A slipping brake in a robot joint needs an even push on its rear friction lining. This part gives it, and keeps the springs behind from being rubbed.
- It turns with the motor shaft and slides along it. The shaft is 24.96 mm across, with a flat 11.5 mm from its axis.
- In front: a friction lining, 25.4 to 36 mm across, that slips on the part and drags it with up to 0.9 N m.
- Behind: two nested wave washers, 25.2 to 33 mm across, pressing with 150 N on three crests.
- Beside it, the brake's pin comes to within 20.4 mm of the axis.
- 6,000 are needed a year.

Three crests press on one side and a full ring of lining needs the load on the other, so the part is a stiff flat disc. I blank it from 1.5 mm C45 sheet in a compound die, then tumble and blacken it. The black is left without its usual oil, and the plate is degreased before it goes in, because the lining grips as it should only on dry steel; with oil there the brake could let the arm sink. Steel also gives the lining a hard face to slip on.

The outside is 36 mm, which covers the whole lining and stays 2.4 mm clear of the dropped pin.

The bore is a D, 25.1 mm across with its flat 11.55 mm from the axis. That play lets the plate slide, and the flat makes it turn with the shaft, so the slip happens at the lining and not on the washers. The 0.9 N m drag acts on the flat's edge, 4.9 mm off centre, with about 180 N.

CAD program (OpenSCAD, mm):

```openscad
// Large pressure plate.

$fn = 96;

EASY = 0.05;
shaft_r = 12.5;
star_root = 19;
lining_r = star_root - 1;
pressure_plate = 1.5;
tail_flat = 1;
eps = 0.01;

// A round with a flat toward +x.
module d_bore(r, flat) {
    difference() {
        circle(r);
        translate([flat, -r - eps]) square([r, 2 * (r + eps)]);
    }
}

difference() {
    cylinder(r = lining_r, h = pressure_plate);
    translate([0, 0, -eps])
        linear_extrude(pressure_plate + 2 * eps)
            d_bore(shaft_r + EASY, shaft_r - tail_flat + EASY);
}
```
